The handle of a pool robot folds and slides on two of these. Lifting the robot full of water puts 100 N on each.

Measure along the handle's axis from the robot's middle. The handle's arm has a face at 175.5 mm and behind it a hexagonal socket, 9.1 mm across flats at that face, that ends at 191 mm. A 3.9 × 16 mm screw comes from outside, through 2.5 mm of arm cover.

The pivot passes through a level slot, 14.6 mm high, in the body's side. The handle stands 14.6° from square, so the slot bears from 165.5 to 170.5 mm. It can also be latched 5° from square, where the slot bears from 160.8 to 165.6 mm. A sliding latch plate with round seats of 7.9 mm radius lies inside the slot; its inner face is at 157 mm when the handle stands square, and the pivot must not pull out past it.

The piece is fitted from inside, through a 22 mm hole, where no tool can hold it. It turns by hand, in silty water. 80,000 a year.

No tool reaches the inner end, so the arm itself must hold the pivot while its screw is driven. A 9 mm hexagonal spigot fills the arm's socket and does that; it stops 0.2 mm short of the cover, so the screw draws the shoulder tight against the arm.

The shank is 14 mm across at the head and tapers to 13.6 mm at the arm, so it turns in the slot with at least 0.7 mm of play. The head is 20 mm across: it passes the 22 mm hole but not the latch plate. Its outer face is at 156.7 mm, so it lies behind the plate even with the handle square.

The weakest section is the root of the spigot. With the handle latched 5° from square, the slot's far edge is 14.7 mm from it, so 100 N gives 1,470 / 75 ≈ 20 MPa. Acetal carries that easily and slides in water without grease.

The head and shank are hollow, with an 8 mm bore, which keeps the wall near 3 mm. The screw's pilot hole meets that bore, so two plain mould pins form both.

CAD program (CadQuery, mm):

```python
"""Handle pivot."""

import math
import cadquery as cq

DRAFT = 0.6  # degrees, on every face along a pull but the head's short rim
LEAN = math.tan(math.radians(DRAFT))
PILOT = 3.1
LATCH_OUT = 157
PIVOT_SEAT = 191
PIVOT_END = 175.5
PIVOT_D = 14
PIVOT_HEX = 9  # the pivot's spigot is keyed in the arm, so that its screw can be driven


def hexagon(flats, radius):
    """A hexagon with rounded corners, by its size across flats."""
    return cq.Sketch().regularPolygon(flats / math.sqrt(3), 6, angle=30).vertices().fillet(radius)


def profile(points):
    """A solid from (radius, z) corners, revolved about Z."""
    return cq.Workplane("XZ").polyline(points).close().revolve(360, (0, 0, 0), (0, 1, 0))


def frustum(sketch, start, end, inset):
    """A sketch drawn up from start to end, shrinking by inset all round."""
    angle = math.degrees(math.atan2(inset, end - start))
    return cq.Workplane("XY", origin=(0, 0, start)).placeSketch(sketch).extrude(end - start, taper=angle)


def taper(radius, length):
    """What draft leaves of a radius after that length."""
    return radius - length * LEAN


head = LATCH_OUT - 0.3  # lies behind the latch even where the handle stands square
pivot = profile([
    (4, head - 2.8),
    (10, head - 2.8),
    (10, head),
    (PIVOT_D / 2, head),
    (taper(PIVOT_D / 2, PIVOT_END - head), PIVOT_END),
    (0, PIVOT_END),
    (0, PIVOT_END - 2),
    (3.8, PIVOT_END - 2),
])

spigot = frustum(hexagon(PIVOT_HEX, 1), PIVOT_END, PIVOT_SEAT - 0.7, 0.16)
tip = frustum(hexagon(PIVOT_HEX - 2 * 0.16, 1 - 0.16), PIVOT_SEAT - 0.7, PIVOT_SEAT - 0.2, 0.6 - 0.16)

pilot_radius = (PILOT + 0.16) / 2
pilot = profile([
    (0, PIVOT_END - 2),
    (taper(pilot_radius, PIVOT_SEAT - PIVOT_END + 2), PIVOT_END - 2),
    (pilot_radius, PIVOT_SEAT),
    (0, PIVOT_SEAT),
])

result = pivot.union(spigot).union(tip).cut(pilot)
```
